Please design the guard over the cooling-air inlet on top of a drone. It must stop fingers, twigs and stones of 3 mm from reaching the fan, yet pass as much air as it can.

Use the centre of its seat as datum, y aft. The seat is a recess in the nylon top cover, 56 x 76 mm with 3 mm corners and 1.3 mm deep. Within it the cover is open over 46 x 44 mm, centred on the fan. The fan's axis is at y −6; its bore is 37.4 mm and its hub 21 mm. Nothing may stand above the cover's surface. The guard sees rain, sun and the odd knock in a van. It is opened only together with the cover. 100 a year.

Open area against small openings: that is the trade here. Slots 2.2 mm wide stop a 3 mm stone. Twenty-two of them, in eleven rows 3.6 mm apart, give about 800 mm². The ring between the fan's hub and bore has 750 mm², and about 415 mm² of the slots lies over it, so 55%. The rest lies over the hub and the fan's frame, and its air must find its way in sideways. The bars left between rows are 1.4 mm wide. The slots are centred on the fan, 6 mm ahead of the plate's middle.

The rows are full, from 18 mm ahead of the fan's axis to 18 mm aft of it. Slots that form a cross round the hub would leave much of the ring covered: they give about 560 mm², and only 240 of it over the ring, a third. Each row has two slots 17 mm long, centred 10.5 mm to either side of the axis. A bar 17 mm long still bears about 20 N at its middle before it stays bent.

Bars that thin need metal. In 1 mm 5052-H32 sheet they stand a knock, and a laser cuts all slots and the outline in one go without a punch tool. Printed nylon bars would have to be thicker and would cost air.

The plate is 54 x 74 mm with 2 mm corners, 1 mm clear in its recess on each side for glue, and lies 0.3 mm below the cover's surface. It is tumbled and painted.

CAD program (CadQuery, mm):

```python
"""Grille."""

import cadquery as cq

GRILLE_W, GRILLE_L, GRILLE_Y, GRILLE_T = 54, 74, -51, 1
FAN_Y = -57
SIDES = (-1, 1)


def grille_slots():
    """(x, y, length) of the slots, two in each of eleven full rows centred on the fan."""
    return [(side * 10.5, FAN_Y - GRILLE_Y + 3.6 * row, 17) for row in range(-5, 6) for side in SIDES]


grille = cq.Workplane("XY").rect(GRILLE_W, GRILLE_L).extrude(GRILLE_T).edges("|Z").fillet(2)

slots = cq.Workplane("XY")
for x, y, length in grille_slots():
    slots = slots.pushPoints([(x, y)]).slot2D(length, 2.2)

result = grille.cut(slots.extrude(GRILLE_T))
```
